Design the upright bracket for the valves and boxes on a robot's forearm. It stands on a flat plate with M8 threads at x 0, 130 and 210 along the arm. Heights are from that plate, depths outward from the screw row.

Units with their backs at depth 46:
- valve terminal, 1.7 kg: M6 at x −260 and −20, height 172
- media box, 1.8 kg: M6 at x 347 and 523, height 162
- spring reel, 3.9 kg: M8 at x −410 and −370, height 142, threads in the reel

On the inner side, at depth 40, a hose guide: M6 at x 602 and 698, heights 137 and 207.

Facing up at height 244: a beacon, M6 at x −318 and −262, depth 95; a hose clamp, M6 60 apart round x 290, depth 98, turned 70° outward from x.

The arm jerks at up to 30 m/s². Below height 110 hoses pass at both ends. 300 a year.

One laser-cut sheet with two bends gives all three mounting planes: a foot turned inward, the wall, and a shelf turned outward along the top for the beacon and the clamp. The shelf also stiffens the wall and roofs the valves.

The wall is a long strip from x −440 to 715. It starts 112 above the plate, so the hoses pass beneath, and only the middle comes down to the foot, 270 wide.

I take 6 mm 5052-H32, which bends well and is light. With its own 4 kg the load is about 12.4 kg. At 30 m/s² that is 372 N, acting about 152 above the foot: 57 N·m on 270 × 6, or 35 MPa at the bend.

Six millimetres also takes M6 threads, so terminal, box, guide, beacon and clamp are screwed on from one side. The reel has its own threads and gets clearance holes. The sheet is powder-coated.

The part in CadQuery (millimetres):

```python
"""Dress wall. x runs along the arm, y up and z outward; the plate's top is y = 8 and the screw row z = -40, so height is y - 8 and depth z + 40."""

import math
import cadquery as cq

DRESS_TOP = 8
WALL_SHEET, WALL_TOP = 6, 252
RADIUS = 1.5 * WALL_SHEET
CLEARANCE = 9  # M8
TAPPED = 6  # M6


def both(size, middle=0):
    return [middle - size, middle + size]


def lip(x, width, height, centre, side):
    """A bend about centre (y, z) and its flange, which runs toward side * z."""
    inner, outer = side * RADIUS, side * (RADIUS + WALL_SHEET)
    end, half = side * height, math.sqrt(0.5)
    return (
        cq.Workplane("YZ", origin=(x, *centre))
        .moveTo(0, -outer)
        .threePointArc((outer * half, -outer * half), (outer, 0))
        .lineTo(outer, end)
        .lineTo(inner, end)
        .lineTo(inner, 0)
        .threePointArc((inner * half, -inner * half), (0, -inner))
        .close()
        .extrude(width)
        .faces(">Z" if side > 0 else "<Z")
        .edges("|Y")
        .fillet(6)
    )


# The flat panel
wall = (
    cq.Workplane("XY")
    .polyline([(-30, 23), (240, 23), (260, 120), (715, 120), (715, 236), (345, 225), (335, 237), (-340, 237), (-350, 225),
               (-440, 190), (-440, 120), (-60, 120)])
    .close()
    .extrude(WALL_SHEET)
    .edges("|Z and (<X or >X)")
    .fillet(10)
    .edges(cq.selectors.NearestToPointSelector((260, 120, WALL_SHEET / 2))
           + cq.selectors.NearestToPointSelector((-60, 120, WALL_SHEET / 2)))
    .fillet(20)
)

# The foot below and the shelf on top
wall = wall.union(lip(-30, 270, 50, (23, -RADIUS), -1))
wall = wall.union(lip(-340, 675, 90, (237, WALL_SHEET + RADIUS), 1))

# Screw holes of the feet and the reel
feet = (
    cq.Workplane("XZ", origin=(0, DRESS_TOP + WALL_SHEET, 0))
    .pushPoints([(x, -40) for x in (0, 130, 210)])
    .circle(CLEARANCE / 2)
    .extrude(WALL_SHEET)
)
reel = (
    cq.Workplane("XY")
    .pushPoints([(-410, 150), (-370, 150)])
    .circle(CLEARANCE / 2)
    .extrude(WALL_SHEET)
)

# Tapped holes of the units on the panel
valves = [(x, 180) for x in both(120, -140)]
junction = [(x, 170) for x in both(88, 435)]
guide = [(x, y) for x in both(48, 650) for y in both(35, 180)]
panel_taps = (
    cq.Workplane("XY")
    .pushPoints(valves + junction + guide)
    .circle(TAPPED / 2)
    .extrude(WALL_SHEET)
)

# Tapped holes of the units on the shelf
beacon = [(x, 55) for x in both(28, -290)]
turn = math.radians(70)
clamp = [(290 + r * math.cos(turn), 58 + r * math.sin(turn)) for r in both(30)]
shelf_taps = (
    cq.Workplane("XZ", origin=(0, WALL_TOP, 0))
    .pushPoints(beacon + clamp)
    .circle(TAPPED / 2)
    .extrude(WALL_SHEET)
)

result = wall.cut(feet).cut(reel).cut(panel_taps).cut(shelf_taps)
```
